- Carries a camera head of about 5 kg on its tilt shaft, and leads its cable upward.
- Datum: the shaft's axis, midway between the two sleeves that locate the neck; z toward the head.
- Shaft: 25 across, with a 6 mm wide key that stands 2.5 proud on the head's side. A 12 mm hole in the shaft at the datum lets the cable out.
- Sleeve ends at 24 to each side.
- A half ring under the shaft, with four M5 threads at ±12 along the shaft and ±20 across it, closes the joint.
- The head's plate lies at z = 90, is 178 wide, and is screwed down from above.
- The neck swings in a slot 70 wide, which ends at z = 72.
- Loads: 14 N m from the motor, and as much from knocks.
- The neck must go on with the shaft already in place.
- It gets splashed. Two a year.

Because the shaft is already in place, the neck can't be threaded on; it has to be a half clamp that drops on from above. I mill it from a block of 6061. The 25 mm seat is bored while the block is still whole and then halved, which keeps it round.

The lower part is 48 wide, to fit between the sleeves, and 60 deep. Toward the head it widens to 68, to give the head's plate a broad seat with four M5 threads.

The joint face stops 0.25 above the axis, so the clamp closes on the shaft and not on itself. Four M5 screws sit in deep counterbores and are driven from the top before the head goes on. At 4 kN each they hold 0.15 x 16 kN x 25 mm = 60 N m by friction, against 14. The keyway sets the angle and backs up the clamp. A 13 mm duct takes the cable straight up.

The model, in build123d:

```python
"""Neck."""

from build123d import *

def corners(x, y, about=(0, 0)):
    return [(about[0] + i * x, about[1] + j * y) for i in (1, -1) for j in (1, -1)]


PITCH = {3: 0.5, 4: 0.7, 5: 0.8, 6: 1.0, 8: 1.25, 12: 1.5, 16: 1.5, 20: 1.5, 22: 1.5, 32: 1.5}
CLEAR = {3: 3.4, 4: 4.5, 5: 5.5, 6: 6.6, 8: 9}
BEARING_ID = 25
KEYS = {6: (6, 3.5, 2.8), 8: (7, 4, 3.3)}  # DIN 6885, by width: height, depth in the shaft, depth in the hub
KEY_W = 6
DUCT_D = 13
NECK_HALF = 24
NECK_DEPTH = 30
NECK_TOP = 90
NECK = [(NECK_HALF, 0.25), (NECK_HALF, 62, 12), (34, 78, 4), (34, NECK_TOP)]
CAP_SCREWS, CAP_SEAT, NECK_SCREWS = corners(12, 20), 30, corners(26, 20)
CUT = Mode.SUBTRACT
UP, DOWN, FORE, AFT, LEFT, RIGHT = (Vector(v) for v in ((0, 0, 1), (0, 0, -1), (1, 0, 0), (-1, 0, 0), (0, 1, 0), (0, -1, 0)))
STANDING = (Align.CENTER, Align.CENTER, Align.MIN)


def outline(points):
    """A sketch through corners (x, y), rounded where a third number gives a radius."""
    with BuildSketch() as sketch:
        Polygon(*[p[:2] for p in points], align=None)
        for x, y, *radius in points:
            if radius and radius[0]:
                fillet(sketch.vertices().sort_by_distance((x, y, 0))[0], radius[0])
    return sketch.sketch


def both_sides(half):
    """Half an outline and its image in x = 0."""
    return [*half, *((-p[0], *p[1:]) for p in reversed(half) if p[0])]


def rectangle(x0, x1, y0, y1, r=0):
    return [(x0, y0, r), (x1, y0, r), (x1, y1, r), (x0, y1, r)]


def prism(plane, shape, start, end, mode=Mode.ADD):
    sketch = outline(shape) if isinstance(shape, list) else shape
    extrude(plane.offset(start) * sketch, amount=end - start, dir=plane.z_dir, mode=mode)


def block(x0, x1, y0, y1, z0, z1, r=0, mode=Mode.ADD):
    prism(Plane.XY, rectangle(x0, x1, y0, y1, r), z0, z1, mode)


def slab(length, width, z0, z1, r=0, mode=Mode.ADD):
    block(-length / 2, length / 2, -width / 2, width / 2, z0, z1, r, mode)


def at_z(points, z):
    return [(x, y, z) for x, y in points]


def pins(d, points, along, length, mode=Mode.ADD):
    with Locations(*[Plane(p, z_dir=along).location for p in points]):
        Cylinder(d / 2, length, align=STANDING, mode=mode)


def disc(d, z0, z1, mode=Mode.ADD):
    pins(d, [(0, 0, z0)], UP, z1 - z0, mode)


def holes(d, points, along, depth):
    pins(d, points, along, depth, CUT)


def tapped(m, points, along, depth):
    """Blind threads: the tap drill goes two pitches deeper."""
    holes(m - PITCH[m], points, along, depth + 2 * PITCH[m])
    holes(m, points, along, depth)


def keyway_to(d, width):
    return d / 2 + KEYS[width][2]


NECK_KEYWAY = keyway_to(BEARING_ID, KEY_W)

with BuildPart() as p:
    prism(Plane.XZ, both_sides(NECK), -NECK_DEPTH, NECK_DEPTH)
    holes(BEARING_ID, [(-NECK_HALF, 0, 0)], FORE, 2 * NECK_HALF)
    slab(2 * NECK_HALF, KEY_W, 0, NECK_KEYWAY, mode=CUT)
    disc(DUCT_D, 0, NECK_TOP, CUT)
    holes(CLEAR[5], at_z(CAP_SCREWS, 0), UP, NECK_TOP)
    holes(10, at_z(CAP_SCREWS, CAP_SEAT), UP, NECK_TOP)
    tapped(5, at_z(NECK_SCREWS, NECK_TOP), DOWN, 12)

result = p.part
```
